- This piece carries the hinge pin of a robot's hood, which opens by 80°.
- Datum: the pin's axis, across the robot. The pin is 10 mm in diameter.
- It stands on a painted mild-steel plate, 5 mm thick, whose top is 117 mm below the axis. The plate reaches from 19 mm behind the axis to 69 mm in front. A slot for a gas strut, 26 mm wide, starts 31 mm in front.
- The hood's two arms turn on the pin, outside this piece. The faces of their bushes are 110.8 mm apart.
- The body's rim bends over it: keep within 130 mm above the plate. Behind the axis there are 15 mm at pin height, and 28 mm from 40 mm lower down.
- Load: about 570 N down and 50 N to the rear, when someone pushes the open hood.
- 500 a year, indoors, damp.

The pin needs two supports, close to the hood's arms so that it hardly bends. A U of 4 mm sheet, standing on end, gives both from one blank. It is 110 mm wide, which leaves 0.4 mm to each bush.

Mild steel welds to the plate and is painted with it. The two pin holes are reamed in line after bending, since a bend alone wouldn't align them. They are plugged for painting, or the coat would keep the pin out.

The web joins the cheeks over the lower 75 mm. Above that, the rim comes too close, so only the cheeks go on, as heads 21 mm deep. Their backs are 10 mm behind the axis, inside the 15 mm allowed. A small notch separates the web's end from each head.

At the foot the cheeks are 52 mm deep, because the push to the rear bends them most there. They still end short of the plate's front edge.

The weakest section is at the notch, where each cheek is 14 mm deep. The 570 N act 4 mm behind its middle and the 50 N act 39 mm above it, which together give about 21 MPa.

The part in FreeCAD (millimetres):

```python
"""Hinge tower, drawn where it stands in the robot: +y points forward and z counts from the floor. The pin's axis lies at y = -157, z = 1082, and the plate's top at z = 965."""

import math
import FreeCAD as App
import Part
from FreeCAD import Vector

CROWN_Z, CROWN_T = 960, 5
CROWN_TOP = CROWN_Z + CROWN_T
CHEEK_T = 4
CHEEK_WIDTH = 110
PIN_D = 10
HINGE = (-157, 1082)


def corner_edges(points):
    """The lines and arcs round corners (point, radius)."""
    ends = []
    for k, (c, r) in enumerate(points):
        if not r:
            ends.append((c, c, c))
            continue
        a = (points[k - 1][0] - c).normalize()
        b = (points[(k + 1) % len(points)][0] - c).normalize()
        half = a.getAngle(b) / 2
        reach = r / math.tan(half)
        mid = c + (a + b).normalize() * (r / math.sin(half) - r)
        ends.append((c + a * reach, mid, c + b * reach))
    edges = []
    for (a, mid, b), (after, _, _) in zip(ends, ends[1:] + ends[:1]):
        if (a - b).Length > 1e-6:
            edges.append(Part.Arc(a, mid, b).toShape())
        if (after - b).Length > 1e-6:
            edges.append(Part.LineSegment(b, after).toShape())
    return edges


def outline(points):
    return Part.Face(Part.Wire(corner_edges(points)))


def channel(width, start, end, t, z):
    """The section of a U whose web's outer face lies at start, and whose legs reach to end."""
    x = width / 2
    points = [
        (-x, end, 0), (-x, start, 2 * t), (x, start, 2 * t), (x, end, 0),
        (x - t, end, 0), (x - t, start + t, t), (t - x, start + t, t), (t - x, end, 0),
    ]
    return outline([(Vector(px, py, z), r) for px, py, r in points])


def cheeks(width, back, front, side, pin):
    """A U that stands on end: its web lies at y = back, side is the outline of its cheeks."""
    low, high = min(p[1] for p in side), max(p[1] for p in side)
    body = channel(width, back, front, CHEEK_T, low).extrude(Vector(0, 0, high - low))
    profile = outline([(Vector(-width, y, z), r) for y, z, r in side])
    body = body.common(profile.extrude(Vector(2 * width, 0, 0)))
    hole = Part.makeCylinder(PIN_D / 2, 2 * width, Vector(-width, *pin), Vector(1, 0, 0))
    return body.cut(hole).removeSplitter()


def make_hinge_tower():
    side = [
        (-177, CROWN_TOP, 0),
        (-124, CROWN_TOP, 0),
        (-146, 1034, 20),
        (-146, HINGE[1] + 11, 10),
        (-167, HINGE[1] + 11, 10),
        (-167, 1046, 0),
        (-160, 1046, 3),
        (-160, 1040, 3),
        (-177, 1040, 0),
    ]
    return cheeks(CHEEK_WIDTH, -176, -100, side, HINGE)


result = make_hinge_tower()
Part.show(result)
```
